Two inductive sensors end the stroke of a lifting deck, one at the top and one at the bottom. They need a holder under the fixed plate above the deck.

Heights are measured down from that plate's underside. The sensors are M18 with 24 mm lock nuts and a range of 8 mm. Their axes are horizontal, about 16 and 100 mm down, and each must be adjustable in height toward the other. They look at a round steel tower, 56 mm in diameter, that moves up and down with the deck. The tower's axis is 57 mm in front of the holder's rear face, and each sensor's nose reaches 25 mm in front of that face.

There is no load but the sensors, 60 g each, their cables and vibration. The place is damp. We need 50 a year.

Since both sensors lie in one vertical line, one slot can hold both. The bracket is a flat plate of 4.76 mm S235, laser-cut, 44 mm wide and 123 mm long, welded by its top edge to the plate above.

The slot is 18.5 mm wide, and its end centres are 15 and 101 mm down. The sensors fit at 16 and 100 mm and can be moved toward each other to trim the stroke. At the upper end the 24 mm nut, 27.7 mm over its corners, still turns 0.9 mm clear of the plate above. A weld bead would stop it, so the middle 20 mm of the top edge stays unwelded on both faces, and 3 mm fillets, 10 mm long, hold the bracket at each end of that edge, up to its 2 mm corner radii.

Beside the slot 12.7 mm of metal remains on each side. The nuts bear on 2.7 mm of it, enough for sensors of 60 g.

With the noses 25 mm ahead of the rear face, the gap to the tower is 57 − 28 − 25 = 4 mm, half the sensors' range.

The part in OpenSCAD (millimetres):

```openscad
// Lift switch bracket.

$fn = 96;

PLATE = 4.76;
SENSOR_THREAD = [18, 1];
BUFFER_H = 20;
END_TOP = 500;
DECK_TOP = 615;
CARRIER_TOP = DECK_TOP + PLATE;
LIFT_STROKE = 100;
BUFFER_BLOCK = [50.8, 25];
LIFT_DOWN = DECK_TOP - BUFFER_BLOCK[1] - END_TOP - BUFFER_H;  // how far the deck can sink from its drawn height
LIFT_UP = LIFT_STROKE - LIFT_DOWN;
TOWER_H = 220;
GUIDE_BUSH = [32.3, 44, 30, 49, 3];
HEAD_Z = CARRIER_TOP + TOWER_H + GUIDE_BUSH[4] + LIFT_UP;
LIFT_SLOT = [772, 858];

module strip(us, vs, r) {
    offset(r)
        translate([us[0] + r, vs[0] + r])
            square([us[1] - us[0] - 2 * r, vs[1] - vs[0] - 2 * r]);
}

module lift_switch_bracket() {
    rotate([90, 0, 0])
        linear_extrude(PLATE)
            difference() {
                strip([-22, 22], [LIFT_SLOT[0] - 22 - HEAD_Z, 0], 2);
                hull()
                    for (z = LIFT_SLOT)
                        translate([0, z - HEAD_Z])
                            circle(d = SENSOR_THREAD[0] + 0.5);
            }
}

lift_switch_bracket();
```
